Along the front edge of an opening in a worktop, one part carries the front ends of three guide rods, a slotted plate and a device stop.

- Datum: worktop z = 0, middle of the opening x = 0, front edge of the opening y = 0, with x positive to the right and y positive to the rear, across the opening.
- Rods: Ø12, 658.5 mm long, at x = −200, −180 and 198, z = 46. Their far ends sit in blind seats 8 mm deep whose floors are 622 mm beyond y = 0. The rods must not work out of these seats.
- Plate and stop are bolted to the face at y = 0, each with two M5 screws 24 mm apart, centred at x = 62 and x = −148, z = 34.
- M5 screws come up through the worktop at x = ±170, y = −20, and rise 10.4 mm.
- A hand may load a rod with 100 N.
- Needed: 200 a year, for dry rooms.

A hollow section solves the rods' end stop. The part is 6063 tube, 40 × 60 × 3 mm and 438 mm long. Each rod passes a Ø12.2 hole in the near wall and ends at the far wall, 37 mm in. The room from there to the seat's floor is 659 mm, so a 658.5 mm rod has 0.5 mm of play and cannot leave its seat.

A 3 mm wall is too thin for M5 threads, so the six screw places are Ø7 holes for blind rivet nuts: four in the face for plate and stop, and two underneath. The 60 mm height leaves 8 mm of wall above the rod holes.

With all 100 N at one hole, the bearing pressure is 100 / (12 × 3) = 2.8 MPa. The tube is sawn to length and drilled from two sides, and needs no milling.

The model, in build123d:

```python
"""Well bar."""

from functools import cache
from build123d import *

RIVET_HOLE = {5: 7, 6: 9}
DUCT_WALL = 3
TRAY_SCREWS = (-170, 170)
WELL_BAR = (438, 40, 60)
WELL_ROD = 12
WELL_RODS = (-200, -180, 198)
WELL_ROD_Z = 46
GRID_X = 62
STOP_X = -148
BAR_SCREWS = 24
BAR_SCREW_Z = 34
HANGING = (Align.CENTER, Align.CENTER, Align.MAX)


def pair(span, y=0):
    return [(-span / 2, y), (span / 2, y)]


def below(z=0):
    """A face that looks down; places on it are (x, -y)."""
    return Plane((0, 0, z), (1, 0, 0), (0, 0, -1))


def beside(x):
    """A face that looks to the right; places on it are (y, z)."""
    return Plane.YZ.offset(x)


def holes(face, places, diameter, depth):
    with Locations(face), Locations(*places):
        Cylinder(diameter / 2, depth, align=HANGING, mode=Mode.SUBTRACT)


def box_tube(width, height, wall, length, corner=0):
    """A hollow section along y, about its middle."""
    with BuildSketch(Plane.XZ) as section:
        if corner:
            RectangleRounded(width, height, corner)
            RectangleRounded(width - 2 * wall, height - 2 * wall, corner - wall, mode=Mode.SUBTRACT)
        else:
            Rectangle(width, height)
            Rectangle(width - 2 * wall, height - 2 * wall, mode=Mode.SUBTRACT)
    extrude(section.sketch, length / 2, both=True)


@cache
def make_well_bar():
    """Along y, about the tube's middle; its +x side looks into the opening. The brief's x, y and z are -y, x - 20 and z + 30 here."""
    length, width, height = WELL_BAR
    with BuildPart() as bar:
        box_tube(width, height, DUCT_WALL, length)
        holes(below(-height / 2), [(0, x) for x in TRAY_SCREWS], RIVET_HOLE[5], DUCT_WALL)
        holes(beside(width / 2), [(-x, WELL_ROD_Z - height / 2) for x in WELL_RODS], WELL_ROD + 0.2, DUCT_WALL)
        holes(beside(width / 2), [(-x + dx, BAR_SCREW_Z - height / 2) for x in (GRID_X, STOP_X) for dx, _ in pair(BAR_SCREWS)], RIVET_HOLE[5], DUCT_WALL)
    return bar.part


result = make_well_bar()
```
